This is the front plate of a pump rotor, the face that the user sees. Datum: its rear face, on the shaft's axis, z forward.

The 14.95 mm hub and the 5 mm shaft inside it both end at z = 1.1. The shaft's tip must stop against this part, which sets the rotor's depth. Two M2 x 5 pan-head screws, heads 4 x 1.6 mm, go into the hub at 5.2 mm either side of the axis, with 3.8 mm of thread.

Loose 3 mm dowels, 18 ±0.5 mm long, sit on a 12.8 mm radius, four now and eight in a later version. Their other ends rest 15.5 mm behind the datum. One at a time loads this part with 48 N.

A film label, 27.5 x 0.2 mm, covers the screws. Users draw a soft tube loop forward over the edge. A fixed ring surrounds it at 17.6 mm radius; the front limit is z = 7. Yearly need: 10,000.

A closed centre does two jobs here: the floor of the 15 mm hub seat, 1.1 mm deep, is also the stop for the shaft's tip.

I mould the part in glass-filled PPS, with the hub and axle seats on the same core so that they run true to each other. The longest dowel reaches 18.5 - 15.5 = 3.0 mm into the plate, so the seats are 3.1 mm deep. There are eight, for both versions. The shortest reaches only 17.5 - 15.5 = 2.0 mm, and its end chamfer takes about 0.5 mm of that. Pressure in a loaded seat is then up to 48 / (3 x 1.5) = 10.7 MPa, still light for this PPS.

The thickness of 4.2 mm adds up from the front: a 0.2 mm recess for the label, screw heads sunk just below it, a 1.2 mm web under them and the hub seat. The label then lies flat over the heads.

The outside is 34 mm, 0.6 mm inside the ring. A bevel of about 2.2 mm round the front lets the tube loop slide over the edge. Pockets in the rear face keep the walls even.

The model, in OpenSCAD:

```openscad
// Rotor cap.

$fn = 96;
eps = 0.01;

WALL = 2;
DRAFT = 1;
PLAY = 0.2;
PIN_D = 3;
RUN = 0.05;  // the play of a pin in its seat: none is forced into the brittle PPS
SHAFT_L = 20;
DISC_D = 34;
DISC_T = 3.9;
DISC_Z = 2.6;
CAP_T = 4.2;
CAP_CHAMFER = 2.2;
CAP_RIM = 1.8;
FACE_D = 27.5;
FACE_T = 0.2;
ROLLERS = 4;
ROLLER_L = 12;
ROLLER_R = 12.8;
AXLE_SEAT = 3.1;
DISC_FRONT = DISC_Z + DISC_T;
CAP_Z = DISC_FRONT + ROLLER_L + 2 * PLAY;
HUB_D = 15;
HUB_SEAT = SHAFT_L - CAP_Z;
M2_CLEAR = 2.4;
M2_BORE_D = 4.4;
M2_WEB = 1.2;
ROTOR_SCREWS = [[-5.2, 0], [5.2, 0]];

function polar(r, angle) = [r * cos(angle), r * sin(angle)];

// A hole of diameter d at height start, narrowing toward end.
module bore(at, d, start, end, draft = 0) {
    rise = abs(end - start);
    for (p = at)
        translate([p[0], p[1], start])
            rotate([end > start ? 0 : 180, 0, 0])
                translate([0, 0, -eps])
                    cylinder(r1 = d / 2 + eps * tan(draft), r2 = d / 2 - rise * tan(draft), h = rise + eps);
}

// Eight places, for four rollers or eight.
function axle_holes() = [for (i = [0 : 2 * ROLLERS - 1]) polar(ROLLER_R, i * 180 / ROLLERS)];

// Pockets between the axles' seats.
module disc_coring(thickness) {
    length = 5.6;
    width = 3.4;
    for (i = [0 : 2 * ROLLERS - 1])
        rotate([0, 0, (i + 0.5) * 180 / ROLLERS])
            translate([ROLLER_R - 0.8, 0, 0])
                hull()
                    bore([for (s = [-1, 1]) [s * (length - width) / 2, 0]], width, 0, thickness - WALL, DRAFT);
}

module blank() {
    rotate_extrude()
        polygon([
            [0, 0],
            [DISC_D / 2, 0],
            [DISC_D / 2 - CAP_RIM * tan(DRAFT), CAP_RIM],
            [DISC_D / 2 - CAP_T * tan(DRAFT) - CAP_CHAMFER, CAP_T],
            [0, CAP_T]
        ]);
}

module cap() {
    difference() {
        blank();
        disc_coring(CAP_T);
        bore([[0, 0]], HUB_D, 0, HUB_SEAT, DRAFT / 2);
        bore(ROTOR_SCREWS, M2_CLEAR, 0, CAP_T);
        bore(ROTOR_SCREWS, M2_BORE_D, CAP_T, HUB_SEAT + M2_WEB, DRAFT);
        bore(axle_holes(), PIN_D + RUN, 0, AXLE_SEAT);
        bore([[0, 0]], FACE_D + 2 * PLAY, CAP_T, CAP_T - FACE_T);
    }
}

cap();
```
